- Sets the angle and spacing of eight magnets at one end of a motor's rotor while their glue cures, and stays in. Each rotor has one at both ends: 24,000 a year.
- Datum: end face of the steel core, z = 0, with z into the core.
- Core: 96 diameter. Two holes, 3.2 × 4 deep, lie at radius 43.5, 180° apart. A recess of 78 diameter must stay open for balancing putty.
- Magnets: arcs of 43° on a 45° pitch, inner radius 48.03, 1.7 thick at their edges, starting at z = 0.1.
- The row is turned 3.75° from the line of the holes. At the other end it is turned 3.75° the opposite way, seen from the same side. One design must serve both ends.
- A fixed housing face lies at z = −2.1; the stator's bore has radius 54.
- 3000 rpm, about 100 °C. Bond and tape carry the magnets' pull.

This is a gauge that stays in the rotor, so it should be cheap, light and non-magnetic. Moulded PA6-GF30 is all three and keeps its shape at 100 °C.

A flat ring, 1.2 thick, lies on the core's end and leaves 0.9 to the housing. Its bore of 79 keeps the putty recess open. Outside it reaches radius 49.65, inside the magnets' crowns.

Eight fingers stand between the magnets. The gap there is 2° of arc, or 1.68 mm; a finger of 1.5 leaves 0.09 a side. Fingers are 1.5 thick, below the magnets' 1.7 edges, so the tape doesn't ride on them. They reach 8 mm in, enough to guide a magnet's end.

Two pegs of 3 mm fix the angle. The fingers stand 3.75° off the symmetric position. Turned over at the other end, the same piece gives 3.75° the other way, and so 7.5° between the rows from one mould.

CAD program (FreeCAD, mm):

```python
"""Magnet holder. It lies on the core's end, at z = 0. Its fingers stand half the skew off its pegs, so that the one at the other end, turned over, gives the whole skew."""

import math
import FreeCAD as App
import Part
from FreeCAD import Vector

CORE_D = 96
POLES = 8
SKEW = 7.5
HOLDER_T, HOLDER_BORE, HOLDER_FINGER, HOLDER_PEG, HOLDER_PEG_AT = 1.2, 79, (1.5, 1.5, 8), (3, 3), 43.5


def polar(radius, angle):
    return radius * math.cos(math.radians(angle)), radius * math.sin(math.radians(angle))


def circle_of(diameter, first, count=4):
    return [polar(diameter / 2, first + 360 / count * k) for k in range(count)]


def rectangle(x, length, width, z):
    a, b = length / 2, width / 2
    return Part.makePolygon([
        Vector(x - a, -b, z),
        Vector(x + a, -b, z),
        Vector(x + a, b, z),
        Vector(x - a, b, z),
        Vector(x - a, -b, z),
    ])


HOLDER_PEGS = circle_of(2 * HOLDER_PEG_AT, 0, 2)

thick, wide, long = HOLDER_FINGER
inner = CORE_D / 2 + 0.05

base = Vector(0, 0, -HOLDER_T)
ring = Part.makeCylinder(inner + thick + 0.1, HOLDER_T, base).cut(
    Part.makeCylinder(HOLDER_BORE / 2, HOLDER_T, base)
)

shrink = 2 * long * math.tan(math.radians(0.6))
finger = Part.makeLoft([
    rectangle(inner + thick / 2, thick, wide, 0),
    rectangle(inner + thick / 2, thick - shrink, wide - shrink, long),
], True, True)
fingers = [
    finger.rotated(Vector(0, 0, 0), Vector(0, 0, 1), 180 / POLES + SKEW / 2 + 360 / POLES * k)
    for k in range(POLES)
]

peg_r, peg_h = HOLDER_PEG[0] / 2, HOLDER_PEG[1]
peg_top_r = peg_r - peg_h * math.tan(math.radians(3))
pegs = [Part.makeCone(peg_r, peg_top_r, peg_h, Vector(x, y, 0)) for x, y in HOLDER_PEGS]

result = ring.multiFuse(fingers + pegs).removeSplitter()
Part.show(result)
```
